A running humanoid's head is fixed, without a neck joint. Design the post that carries it.

Heights are from the torso's top plate, x is forward, and the post stands on the middle plane.

- Foot: M5 screws come up through the 6 mm plate at x = -2 and 14.
- Head: a bracket 8 mm thick sits at height 224, held by M4 screws from above at x = -20 and 0.
- A collar surrounds the post up to height 108. Its opening there runs from x = -27 to 34 and is 59 mm wide.
- The head shell closes round the post above height 190, through an opening from x = -68 to 44, 56 mm wide.
- A camera cable runs up behind the post.

The head weighs about 0.5 kg. A landing at 3 g puts 15 N on it in any direction. The neck is in plain view above the collar. We build 20 robots a year.

Foot and head screws do not line up: their centres are 16 mm apart in x. A flat profile that leans back joins them, and it can be milled from 20 mm 6061 plate and then tapped in both ends. A tube would need a welded or clamped flange at each end.

Strength is not the limit. Sideways, 15 N at the head's centre of mass, about 245 mm up, is 3.7 Nm at the foot. Even at the slot, where two walls of about 6.4 × 20 mm remain, that is 4 MPa. I therefore cut a 17 × 80 mm slot through the lower post, where the collar hides it, and a 16 mm hole near the top.

The slot starts 22 mm above the foot, clear of the 13 mm deep M5 holes. The upper hole ends 28 mm below the top, clear of the 11 mm deep M4 holes. The rear edge stays far enough forward to leave the cable its way through the collar.

CAD program (FreeCAD, mm):

```python
"""Neck post. z counts from the hip pitch axes; the top plate's upper face, height 0 in the brief, is at z = 652."""

import math
import FreeCAD as App
import Part
from FreeCAD import Vector

Y, Z = Vector(0, 1, 0), Vector(0, 0, 1)

PITCH = {2.5: 0.45, 3: 0.5, 4: 0.7, 5: 0.8, 6: 1.0, 8: 1.25, 10: 1.5}
CAGE_TOP = (646, 652)
NECK_HALF, HEAD_DECK = 10, (876, 884)
NECK_PROFILE = [(-10, CAGE_TOP[1], 0), (22, CAGE_TOP[1], 0), (22, 772, 20), (6, 812, 8), (30, 826, 12), (26, 856, 10), (10, 862, 7), (10, HEAD_DECK[0], 0),
                (-30, HEAD_DECK[0], 0), (-34, 826, 20), (-6, 770, 20)]
NECK_WINDOW = (4, 840, 16)
NECK_SLOT = (7, 714, 17, 80)  # inside the collar
# Diameter, length, grip under the head, places on the joint face, direction to the head
NECK_SCREWS = (5, 16, 6, [Vector(x, 0, CAGE_TOP[1]) for x in (-2, 14)], -Z)
HEAD_DECK_SCREWS = (4, 16, 8, [Vector(x, 0, HEAD_DECK[0]) for x in (-20, 0)], Z)


def rounded(corners):
    """A face at y = -NECK_HALF from corners (x, z, radius)."""
    points, ends, edges = [Vector(u, -NECK_HALF, v) for u, v, _ in corners], [], []
    crowns = []
    for k, (point, (_, _, radius)) in enumerate(zip(points, corners)):
        back = (points[k - 1] - point).normalize()
        on = (points[(k + 1) % len(points)] - point).normalize()
        half = back.getAngle(on) / 2
        ends.append((point + back * (radius / math.tan(half)), point + on * (radius / math.tan(half))))
        crowns.append(point + (back + on).normalize() * (radius / math.sin(half) - radius))
    for k, (start, end) in enumerate(ends):
        edges.append(Part.LineSegment(ends[k - 1][1], start).toShape())
        if corners[k][2]:
            edges.append(Part.Arc(start, crowns[k], end).toShape())
    return Part.Face(Part.Wire(edges))


def slot(u, v, wide, high):
    """An upright slot with round ends, at y = -NECK_HALF."""
    r, y = wide / 2, -NECK_HALF
    low, top = v - high / 2, v + high / 2
    a, b = Vector(u - r, y, low + r), Vector(u + r, y, low + r)
    c, d = Vector(u + r, y, top - r), Vector(u - r, y, top - r)
    return Part.Face(Part.Wire([
        Part.Arc(a, Vector(u, y, low), b).toShape(),
        Part.LineSegment(b, c).toShape(),
        Part.Arc(c, Vector(u, y, top), d).toShape(),
        Part.LineSegment(d, a).toShape(),
    ]))


def tapped_holes(d, length, grip, places, head):
    depth = math.ceil(length - grip + 3.5 * PITCH[d])
    return [Part.makeCylinder(d / 2, depth, p, -head) for p in places]


post = rounded(NECK_PROFILE).extrude(Y * (2 * NECK_HALF))
u, v, d = NECK_WINDOW
post = post.cut(Part.makeCylinder(d / 2, 2 * NECK_HALF, Vector(u, -NECK_HALF, v), Y))
post = post.cut(slot(*NECK_SLOT).extrude(Y * (2 * NECK_HALF)))
for hole in tapped_holes(*NECK_SCREWS) + tapped_holes(*HEAD_DECK_SCREWS):
    post = post.cut(hole)

result = post
Part.show(result)
```
